- A cushion under the lithium pouch battery of a small fighting robot.
- Below it: a flat printed floor, 21.5 × 43.5 mm between the walls of the battery box.
- Above it: the pack, 20 × 42 × 10 mm with rounded edges, whose underside should settle 1.4 mm above the floor.
- The closed lid presses the pack down through soft pads, so the cushion stays squeezed.
- A hard landing presses the pack down with a further 10 N.
- The pack is lifted out for every charge; the cushion stays behind.
- 5 a year.

A pouch cell should not rest on a hard printed floor, and it must not rattle. A foam sheet answers both. Cut 2 mm thick and squeezed to 1.4 mm, it always pushes back and keeps the pack against the lid's pads.

It measures 16 × 38 mm, 2 mm less than the pack on every side. The pack's rounded edges would not bear on a pad of its full size, and the margin leaves the foam room to spread without rubbing the box. A landing adds 10 N on about 600 mm², or 0.017 MPa.

The corners have a 2 mm radius. The pad is a plain outline cut from sheet, and is glued to the floor so that it does not come out with the pack.

The part in build123d (millimetres):

```python
"""Battery pad."""

from build123d import *

PACK = (20, 42, 10)
PAD_T = 2
PAD_R = 2
PAD = (PACK[0] - 4, PACK[1] - 4)
size = PAD
thickness = PAD_T

with BuildPart() as part:
    with BuildSketch():
        RectangleRounded(*size, PAD_R)
    extrude(amount=thickness)

result = part.part
```
